We need 800 a year of the plate that holds the inboard end of a suspension pin on a driverless carrier.

- Datum: the pin's axis.
- The pin has a 16 mm body with a shoulder, and an 11.95 mm spigot 7 mm long that enters this plate. An M6 screw with a 17 mm washer draws the shoulder tight from the other side.
- The pin's other end sits in a second plate on the frame, 93 mm outboard between middles. Both bores must line up after welding.
- The plate is welded to the end of a 40 x 40 mm tube, centred 88 mm above the datum. The tube's other end is closed, and the frame is powder coated.
- Worst forces at the pin, together: 3900 N up, 3600 N fore or aft, 1100 N sideways, from a knock on the side of the laden carrier's tyre.

The side force sets the thickness. It bends the plate where the tube's lower edge ends, 68 mm above the pin: 1100 x 68 = 75 N·m. There the plate is 57 mm wide, so 8 mm gives 123 MPa. At 5 mm it would be 314 MPa, past the yield of S235 before the other forces count. At 8 mm they bring the sum to about 190 MPa, still under the yield of 235.

The plate is laser cut and tapers from 64 mm at the head to 44 mm at the foot, as the bending moment falls towards the pin. The head leaves at least 6 mm round the tube for a weld. The 12 mm bore is drilled and reamed in the welded frame, in line with its partner. Being thicker than the 7 mm spigot, the plate lets the screw clamp it and not the spigot's end. An 8 mm hole vents the closed tube.

The model, in build123d:

```python
"""Inner cheek: the plate at the pin's inboard end.

The origin lies on the pin's axis, at half the plate's thickness; y points up, and z along the pin.
"""

from build123d import *

TUBE = 40
CASTER_H = 107
LADDER_Z = 155
LADDER_MID = LADDER_Z + TUBE / 2
BLOCK_SIDE = 40
CHEEK_T = 8
CHEEK_R = 4
PIVOT_Z = CASTER_H - BLOCK_SIDE / 2
STUB_VENT = 8
SPIGOT_HOLE = 12
CHEEK_FOOT = 22
CHEEK_HEAD = 32
INNER_CHEEK_H = 114


def cheek(height, bore):
    """A plate that holds one end of a suspension pin; the pin's two plates are reamed in line in the welded frame."""
    with BuildPart() as plate:
        with BuildSketch() as sketch:
            Polygon((-CHEEK_FOOT, -CHEEK_FOOT), (CHEEK_FOOT, -CHEEK_FOOT), (CHEEK_HEAD, height), (-CHEEK_HEAD, height), align=None)
            fillet(sketch.vertices(), CHEEK_R)
        extrude(amount=CHEEK_T / 2, both=True)
        Hole(bore / 2)
    return plate.part


# It caps the tube, and vents it.
with BuildPart() as plate:
    add(cheek(INNER_CHEEK_H, SPIGOT_HOLE))
    with Locations((0, LADDER_MID - PIVOT_Z)):
        Hole(STUB_VENT / 2)

result = plate.part
```
